- Catches screws, wrappers and grit from the dirty water as it enters a floor-cleaning robot's recovery tank. Hirers empty it by hand, daily.
- Datum: axis of the upright inlet pipe. The pipe steps from 38.2 to 35.2 mm diameter, and the basket rests on that step.
- Water leaves the pipe through two side holes, 24 mm across, centred 42 mm above the step. It comes through a 38 mm hose.
- It lifts straight up through a round hatch, 244 mm clear, whose centre lies 70 mm right and 30 mm forward of the pipe.
- A float valve stands 116 mm to the right of the pipe.
- Always wet, with detergent and grit. 200 a year.

The basket is an open box of 304 sheet, 1 mm thick, laser cut and folded. Stainless needs no coating that grit could scrape off, and folding needs no tool of its own. The laser leaves the edges sharp, and hirers grip them daily, so the blank and the collar's strip are tumbled before they are bent, which breaks the edges by 0.3 mm.

A 36.2 mm hole in the floor passes the pipe's upper part and rests on the 38.2 mm step, so nothing has to be undone to lift it out.

A collar of the same sheet, 36.2 mm inside and 27 high, is welded upright round the hole. The basket's weight acts 31 mm from the pipe's axis, beyond the step's 19 mm radius. With a bare hole it tips about 12 degrees until the hole jams on the pipe, and the far corner of its rim sinks to 14 mm below the top of the outlets. The collar ends 2 mm below the outlets. Its play on the pipe is 1.0 mm at the foot and 1.6 at the top, half of it on each side, so over 28 mm it leans 1.3 mm, or 2.6 degrees. The far corner then sinks 4 mm and stays 2 above the outlets.

Once the basket is lifted off, a bare hole also lets the catch drop into the tank; the collar holds it in, up to 27 mm deep. The weld runs round the outside, clear of the pipe, and is pickled so that it stays stainless.

The box is 100 x 120 mm and stands off-centre: 32 mm to the left of the pipe and behind it, 68 to the right and 88 forward. That follows the hatch. The furthest corner is 119 mm from the hatch's centre, inside its 122 mm radius. The walls are 60 mm high, 6 above the top of the pipe's outlets, so the jets land inside.

The floor has 77 holes of 6 mm, 2,180 mm² in all, almost twice the hose's 1,134 mm², so it still drains when partly covered. A ring round the pipe is left solid.

CAD program (CadQuery, mm):

```python
"""Debris basket."""

from math import hypot
import cadquery as cq

BASKET = (-32, 68, -32, 88, 60)

x0, x1, y0, y1, depth = BASKET
t = 1


def block(xa, xb, ya, yb, low):
    """A box between two corners, from a height up to the rim."""
    return cq.Workplane("XY", origin=(xa, ya, low)).box(xb - xa, yb - ya, depth - low, centered=False)


def folded(outer, inner, bends):
    """Bent sheet between two blocks, with its bends along the selected edges."""
    return outer.edges(bends).fillet(2 * t).cut(inner.edges(bends).fillet(t))


# tumbling breaks its edges by 0.3 before it is folded
basket = folded(
    block(x0 - t / 2, x1 + t / 2, y0 + 2.5, y1 - 2.5, 0),
    block(x0 + t / 2, x1 - t / 2, y0 + 2.5, y1 - 2.5, t),
    "|Y and <Z",
).union(
    folded(
        block(x0 + 2.5, x1 - 2.5, y0 - t / 2, y1 + t / 2, 0),
        block(x0 + 2.5, x1 - 2.5, y0 + t / 2, y1 - t / 2, t),
        "|X and <Z",
    )
)

# the welded collar keeps the basket upright on the pipe, and the catch in
basket = basket.union(cq.Workplane("XY").circle(38.2 / 2).extrude(28))
basket = basket.cut(cq.Workplane("XY").circle(36.2 / 2).extrude(28))

holes = [(x, y) for x in range(x0 + 10, x1 - 9, 10) for y in range(y0 + 10, y1 - 9, 10) if hypot(x, y) > 27]
basket = basket.cut(cq.Workplane("XY").pushPoints(holes).circle(6 / 2).extrude(t))

result = basket
```
